Service staff identify a drive tray by a printed marking on the inner face of its left steel rail, read on the bench while the drive is out.

- Flat, zinc-plated field available: from 4 to 49 mm behind the tray's datum, which lies 4.4 mm behind the front face of its steel cross plate, and from 4 mm below the rail's mid-height to 12 mm above it. Holes and a spring window surround this field.
- Once fitted, the drive's side lies 0.3 mm from the rail and must not rub the marking or be pushed aside by it.
- Drives slide past when they are changed, so edges must not lift.
- Indoor use at 10 to 35 °C, with warmth from a 10 W drive.
- 200,000 a year.

The 0.3 mm gap beside the drive rules out a plate or a thick tag. I use self-adhesive white PET film 0.1 mm thick, which leaves 0.2 mm to the drive. PET stands the warmth and the occasional rub better than paper.

At 27 × 13.5 mm it fits the field with a margin on every side, so hand placement need not be exact and no edge hangs over a hole. The corners have a 1 mm radius, because a square corner is where a passing drive would start to peel it. A steel-rule die cuts the outline in one stroke.

CAD program (CadQuery, mm):

```python
"""Label, drawn about its own middle, with its adhesive face at z = 0.

x runs back along the rail and y up it. The middle goes 31.5 behind the tray's datum and 4.5 above the rail's mid-height.
"""

import cadquery as cq

LABEL_L = 27
LABEL_H = 13.5
LABEL_R = 1
LABEL_T = 0.1

result = (
    cq.Workplane("XY")
    .rect(LABEL_L, LABEL_H)
    .extrude(LABEL_T)
    .edges("|Z")
    .fillet(LABEL_R)
)
```
